In a wire gland, a nut turns above a soft rubber seal. The piece wanted here passes on the nut's push but not its turning, so that the wires in the seal are not twisted. Heights are from the seal's shoulder before tightening.

- It slides in a 7.8 mm bore. The bore's steel end face is at +0.96 mm and spans 8.1 to 9.4 mm in diameter.
- The nut's flat shoulder, with a 6.2 mm hole, bears at +4.3 mm. It lies behind the nut's 7/16-20 UNF thread. The piece lifts out with the seal once the nut is off.
- The seal's 5.4 mm nose passes up through the middle.
- The seal should be pressed inward, toward the wires, as well as down.
- Travel is 2.54 mm, then a firm stop on the bore's end face. An overtightened nut pushes with about 680 N.
- Steam at 121 °C and 70% ethanol; 2,000 a year.

A flanged sleeve does all of this in one turned piece. The sleeve is 7.7 mm across, 0.1 mm under the bore, and 3.5 mm long. With the end face at +0.96 mm, the flange lands after exactly 2.54 mm.

The flange is 9.5 mm across, enough to cover the end face yet pass through the nut's thread, and 0.8 mm thick. At the stop, 680 N on the 17.9 mm² face is 38 MPa, which is light for 316L. That steel also stands the steam and ethanol.

A 5.5 mm bore clears the seal's nose. The pressing end is hollowed at 25 degrees from 7.2 mm inward, so it turns the rubber toward the wires. The sleeve is bored and parted off from bar, then faced on the flange, because the nut rubs there and a rough face would drag the piece round.

CAD program (FreeCAD, mm):

```python
"""Follower."""

import FreeCAD as App
import Part
from FreeCAD import Vector
from math import radians, tan

CHAMBER_D = 7.8
FLANGE_D, FLANGE_T = 9.5, 0.8
SLEEVE_L, SLEEVE_BORE, SLEEVE_PLAY = 3.5, 5.5, 0.1
CUP_D, CUP_ANGLE = 7.2, 25  # the cupped end turns the rubber in toward the wires
CUP_SLOPE = tan(radians(CUP_ANGLE))
FOLLOWER_L = SLEEVE_L + FLANGE_T
SLEEVE_D = CHAMBER_D - SLEEVE_PLAY
CUP_DEPTH = (CUP_D - SLEEVE_BORE) / 2 * CUP_SLOPE

points = [
    Vector(SLEEVE_BORE / 2, 0, CUP_DEPTH),
    Vector(CUP_D / 2, 0, 0),
    Vector(SLEEVE_D / 2, 0, 0),
    Vector(SLEEVE_D / 2, 0, SLEEVE_L),
    Vector(FLANGE_D / 2, 0, SLEEVE_L),
    Vector(FLANGE_D / 2, 0, FOLLOWER_L),
    Vector(SLEEVE_BORE / 2, 0, FOLLOWER_L),
]
profile = Part.Face(Part.makePolygon(points + points[:1]))
follower = profile.revolve(Vector(0, 0, 0), Vector(0, 0, 1), 360)

result = follower
Part.show(result)
```
